- Takes the blow when a robot's upper arm overruns its travel; may be spent in doing so.
- Energy: 96 J. It must also spring back from the drive's own peak, 459 N m.
- Datum: joint axis and the flat floor of the cheek's room.
- A fixed lug backs it, 22 mm high from the floor, with a 3 mm radius between its face and the wall. At the moment of contact, the steel dog's flat face is 20 mm from the lug's face.
- Radial room at the dog: from a reducer body of radius 55 to a wall of radius 70.5. The dog's face covers radii 55.5 to 69.5.
- Height: the reducer's flange is 28 mm above the floor, and the dog reaches down to 1 mm above it.
- The floor is 12 mm thick, with a clearance hole for M4, open from outside: 5 mm in front of the lug's face, and 61 mm from the axis measured along the dog's face.
- Grease about. Two per robot, 6,000 a year.

A block that yields at a steady force absorbs the most in 20 mm. PA6 does this at roughly 75 MPa in a fast blow, and a sawn strip with one tapped hole is cheap enough to throw away after a crash.

The pad is 11 mm wide, centred 61 mm from the axis, so it clears the reducer's body by 0.5 mm. Its outer corner at the lug reaches a radius of 69.4 mm, inside the wall. It is 22 mm high, like the lug, and the dog meets 21 mm of that, so the section that carries is 231 mm². The rounded edges leave 8 mm of flat at the struck end, so the dog first touches 168 mm².

The drive's peak presses with 459/0.061 = 7.5 kN, or 33 MPa in the section and up to 45 MPa on the flat. Pushed slowly, moist PA6 yields at about 45 MPa, so the pad springs back, though its struck edges may flatten a little. In a crash it yields at about 17 kN and stiffens as it is crushed, so 96 J shorten it by 5 to 5.5 mm; that is to be tested.

The M4 thread is 9.4 mm deep and sits 5 mm from the lug's end, away from the end that is struck. Upright edges have 1.5 mm radii; a square one would foul the radius beside the lug.

The model, in CadQuery:

```python
"""Axis 2 stop pad."""

import math
import cadquery as cq

PITCH = 0.7  # M4
DRILL_POINT = math.tan(math.radians(20))  # height of a 140 degree point over its radius
SHOULDER_SEAM = 102
CUP32_HEIGHT = 54  # of the output face
STOP_PAD_CORNER = 1.5
STOP_PAD_HEEL = 5

MOTOR2_FACE, ADAPTER2_THICK, PILOT_DEPTH = -28, 10, 2
GEAR2_SEAT = MOTOR2_FACE - ADAPTER2_THICK
GEAR2_OUTPUT = GEAR2_SEAT - CUP32_HEIGHT

width, length, height = 11, 20, 22  # the arm's 96 J shorten a pad by 5 mm, at 24 kN and 100 MPa on the lug at most

# The screw passes the cheek from outside, into the pad
d, screw_length = 4, 20
grip = GEAR2_OUTPUT + PILOT_DEPTH + SHOULDER_SEAM  # thickness under the head
thread = screw_length - grip + 2 * PITCH
drilled = thread + 2 * PITCH
r, core = d / 2, (d - PITCH) / 2
point = drilled + core * DRILL_POINT

# The threaded hole, with the drill's run-out
tapped = (
    cq.Workplane("XZ")
    .polyline([(0, -0.5), (r, -0.5), (r, thread), (core, thread), (core, drilled), (0.05, point), (0, point)])
    .close()
    .revolve(360, (0, 0), (0, 1))
)

# A pad's screw is at its origin, and the lug lies toward +y.
pad = (
    cq.Workplane("XY")
    .center(0, STOP_PAD_HEEL - length / 2)
    .rect(width, length)
    .extrude(height)
    .edges("|Z")
    .fillet(STOP_PAD_CORNER)
    .cut(tapped)
)

result = pad
```
